- Joins two servos whose axes cross at right angles, at the hips and ankles of a small walking robot.
- Datum: midway between the axes. Upper axis along y at z 21, lower axis along x at z -21.
- Each servo has a 19 mm disc at both ends, 50.5 mm apart over their faces, with four M2 threads on a 14 mm circle. One disc drives and has a 7.8 mm pilot, 0.5 mm high; the other spins freely and can be pushed in 0.8 mm, so that a closed fork passes over the pilot.
- Peak torque 1.67 N m, all through the driving disc. Weight on one leg 17.5 N.
- The servo cases turn inside the bracket: 10 mm radius at the axis end.
- A lead passes through the bracket to the lower servo, from the controller at the hips and from the upper servo at the ankles, while both servos move. Its plug, 10.8 mm across the corners, must go through, and the lead must not chafe.
- The other leg's centre line is 68 mm away; stay within 32 mm of your own.
- 4,000 a year.

One cross-shaped blank with two arms folded up and two down gives both forks without a joint. It is laser-cut and bent from 5052-H32.

Thickness follows from the free disc. All the torque enters by one cheek and twists an arm 19 mm wide: 3 x 1,670 / (19 x 2²) = 66 MPa in 2 mm sheet. At 1.5 mm it would be 117 MPa, past the roughly 110 MPa at which this alloy yields in shear.

- The cheeks stand 50.5 mm apart inside and 54.5 mm outside. Each ends in a 9.5 mm radius with an 8 mm centre hole for the pilot and four 2.2 mm screw holes.
- Fillets of 6 mm between the arms spread the stress where they meet.
- A 14 mm hole in the middle takes a thin grommet with a 12 mm bore, which the plug passes.

CAD program (CadQuery, mm):

```python
"""Cross bracket. Hip and ankle: one pair of cheeks up, one pair down, and a hole for the lead."""

import math
import cadquery as cq

YOKE_T = 2.0
M2_CLOSE = 2.2
CROSS = 42
CASE_H = 40.5
FACE = CASE_H / 2
HORN_RISE = 5
HORN_PCD = 14
HORN = FACE + HORN_RISE
CHEEK_W = 19
CENTRE_HOLE = 8
CROSS_FILLET, CROSS_HOLE = 6, 14


def cheek(reach, width=CHEEK_W):
    """A strip up from the bend that ends round about a horn's axis, with the holes for the horn."""
    return (
        cq.Workplane("YZ", origin=(HORN, 0, CROSS / 2))
        .moveTo(-width / 2, -reach)
        .lineTo(width / 2, -reach)
        .lineTo(width / 2, 0)
        .threePointArc((0, width / 2), (-width / 2, 0))
        .close()
        .moveTo(0, 0)
        .circle(CENTRE_HOLE / 2)
        .polarArray(HORN_PCD / 2, 0, 360, 4)
        .circle(M2_CLOSE / 2)
        .extrude(YOKE_T)
    )


def bend(x, width, t):
    """A quarter bend up from the edge of the web at x."""
    pivot, diagonal = 1.5 * t, math.sqrt(0.5)
    return (
        cq.Workplane("XZ")
        .moveTo(x, -t / 2)
        .threePointArc((x + 2 * t * diagonal, pivot - 2 * t * diagonal), (x + 2 * t, pivot))
        .lineTo(x + t, pivot)
        .threePointArc((x + t * diagonal, pivot - t * diagonal), (x, t / 2))
        .close()
        .extrude(width / 2, both=True)
    )


arm, half = HORN - YOKE_T, CHEEK_W / 2

cross = (
    cq.Workplane("XY")
    .box(2 * arm, CHEEK_W, YOKE_T)
    .union(cq.Workplane("XY").box(CHEEK_W, 2 * arm, YOKE_T))
    .edges("|Z")
    .edges(cq.selectors.BoxSelector((-half - 1, -half - 1, -YOKE_T), (half + 1, half + 1, YOKE_T)))
    .fillet(CROSS_FILLET)
    .cut(cq.Workplane("XY").circle(CROSS_HOLE / 2).extrude(YOKE_T, both=True))
)

up = bend(arm, CHEEK_W, YOKE_T).union(cheek(CROSS / 2 - 1.5 * YOKE_T))
down = up.rotate((0, 0, 0), (1, 0, 0), 180)
for flange, heading in ((up, 90), (up, 270), (down, 0), (down, 180)):
    cross = cross.union(flange.rotate((0, 0, 0), (0, 0, 1), heading))

result = cross
```
